This is the window that users tap on our control unit. It covers the whole sloping front, 245 wide and 143 high, and meets housing corners of 2 mm radius at the bottom and 12 mm at the top.

It is bonded round its edge to a frame whose opening is 180.5 x 115.5 mm, centred across the width and 72 mm above the lower edge. The display's face lies 0.5 mm behind the back of the window and must never be touched by it. A gloved finger may press anywhere with 20 N.

The surface is wiped daily with 70% ethanol and must stay clear and unscratched. Only the display should be visible through it. We build 1,000 a year.

Glass keeps its surface under ethanol and gloves, where a clear plastic would scratch. Soda-lime sheet is cut to the housing's outline, ground at the edges, strengthened, and printed black on its back around the display. It has no holes, since the bond holds it.

Thickness is the one real choice. Taking the opening's edges as simple supports, a 20 N press in the middle of 2 mm glass gives 0.17 x 20 x 115.5² / (70,000 x 2³) = 0.08 mm of sag. At 1 mm it would be eight times that, 0.65 mm, and the glass would touch the display. So it is 2 mm.

The corners are 2 mm at the bottom and 12 mm at the top, like the housing's.

The part in OpenSCAD (millimetres):

```openscad
// Cover glass.

$fn = 96;

WIDTH = 245;
EDGE_R = 12;
SCREEN_L = 143;
GLASS_T = 2;

FOOT_R = 2;

module glass_outline() {
    hull()
        for (side = [-1, 1]) {
            translate([side * (WIDTH / 2 - FOOT_R), FOOT_R])
                circle(r = FOOT_R);
            translate([side * (WIDTH / 2 - EDGE_R), SCREEN_L - EDGE_R])
                circle(r = EDGE_R);
        }
}

linear_extrude(height = GLASS_T)
    glass_outline();
```
